Under each of a laser cutter's two hoppers, a drawer catches offcuts of acrylic, wood and card. It slides on two ledges whose upright sides are 274 mm apart, in a box 1250 mm deep from its mouth to a fume guard. Scrap falls through an opening that begins 270 mm behind the box's mouth and reaches the guard. Keepers hang 64.5 mm above the ledges, and the drawer has to rise 4 mm under them to pass its travel stop. It is pulled out by 1000 mm, and weighs up to 30 kg with its load. A front plate is welded to its outer end. We build 400 a year.

This is an open tray, so I cut it from one 1.5 mm sheet of DC01 and fold up four sides. No tooling is needed, and the folded edges make it stiff.

- **Width, 268 mm:** 3 mm of play on each side between the ledges.
- **Height, 60 mm:** 4.5 mm stays free under the keepers, enough for the 4 mm lift over the stop.
- **Length, 1240 mm:** it catches nearly all of the opening and stays about 10 mm clear of the fume guard.

Pulled out, about 24 kg hangs over the ledges' ends with its middle 500 mm out, or some 120 N m. The floor and two long sides carry this with about 40 MPa at their upper edges, low for this steel.

The corners are relieved so that the folds don't tear. That leaves small gaps, through which fine grit can fall.

The part in CadQuery (millimetres):

```python
"""Scrap drawer."""

import cadquery as cq

SKIN = 1.5
BEND_R = 2
RELIEF = 0.5
DRAWER = (1240, 268, 60)


def folded(width, length, depth, t, inside=BEND_R):
    """Sheet bent up along two edges, its bends running along Y."""
    outer = (
        cq.Workplane("XY")
        .box(width, length, depth, centered=(True, True, False))
        .edges("<Z and |Y")
        .fillet(inside + t)
    )
    inner = (
        cq.Workplane("XY", origin=(0, 0, t))
        .box(width - 2 * t, length + 2, depth, centered=(True, True, False))
        .edges("<Z and |Y")
        .fillet(inside)
    )
    return outer.cut(inner)


def pan(w, h, depth, t, inside=BEND_R):
    """A tray on z = 0 with four edges folded up and its corners relieved."""
    setback = 2 * (inside + t) + RELIEF
    sides = folded(w, h - setback, depth, t, inside)
    ends = folded(h, w - setback, depth, t, inside).rotate((0, 0, 0), (0, 0, 1), 90)
    return sides.union(ends)


result = pan(*DRAWER, SKIN)
```
